A C-frame press stands on a cabinet, and this part is the frame's foot. It joins the two and lets cables through; the pressing force closes above it.

x is from the machine's middle, y from the cabinet's front face, in mm. The cabinet's top has M16 threads at x ±243, y 125 and 620. The frame's side walls lie between x ±182.3 and ±195, from y 60 to 713, joined by cross plates at both ends and at y 350.

Two cable entry strips stand 15.5 mm proud of the cabinet's top: 346 x 54 mm, centred at x/y 0/473, and 160 x 54 mm at 93/581. Beside the part, guards start at x ±352.5.

The frame and its fittings weigh under 500 kg. When the machine is lifted by its frame, about 180 kg of cabinet and guards hangs from this part. 150 machines a year.

A flat plate joins frame and cabinet with four bolts that can be reached from outside the walls. It is 555 x 670 mm, of 25.4 mm S235, plasma-cut with 60 mm corner radii, and is welded under the frame.

The width puts 34.5 mm of plate outside each bolt's centre and stays 75 mm clear of the guards. In front and behind, it stands 8 to 9 mm beyond the frame, which leaves a ledge for the outside welds.

One window of 352 x 180 mm drops over both cable strips. It clears them by 3 mm at the sides and 9 mm front and rear, and leaves 6 mm of plate inside each wall.

The 18 mm bolt holes are drilled, true to the cabinet's threads.

In a lift each bolt takes 1,770 / 4 = 440 N, 48 mm outside the wall. On a 50 mm wide strip that is 21,100 / 5,380 = 3.9 MPa.

The model, in FreeCAD:

```python
"""Base plate."""

import FreeCAD as App
import Part
from FreeCAD import Vector

SIDES = (-1, 1)
CLEAR = {3: 3.4, 4: 4.5, 5: 5.5, 6: 6.6, 8: 9, 10: 11, 12: 13.5, 16: 18}
cable_window, cable_window_y = (352, 180), 527  # in the base plate
base_w, base_t, base_front, base_r = 555, 25.4, 52, 60
base_rear = 722
base_bolts = [(s * 243, y) for y in (125, 620) for s in SIDES]


def slab(w, h, t, r, y):
    """A plate on z = 0 with rounded corners, centred on (0, y)."""
    box = Part.makeBox(w, h, t, Vector(-w / 2, y - h / 2, 0))
    corners = [e for e in box.Edges if abs(e.CenterOfMass.z - t / 2) < 1e-3]
    return box.makeFillet(r, corners)


plate = slab(base_w, base_rear - base_front, base_t, base_r, (base_front + base_rear) / 2)
window = slab(*cable_window, base_t, 13, cable_window_y)
holes = [Part.makeCylinder(CLEAR[16] / 2, base_t, Vector(x, y, 0)) for x, y in base_bolts]

result = plate.cut([window] + holes)
Part.show(result)
```
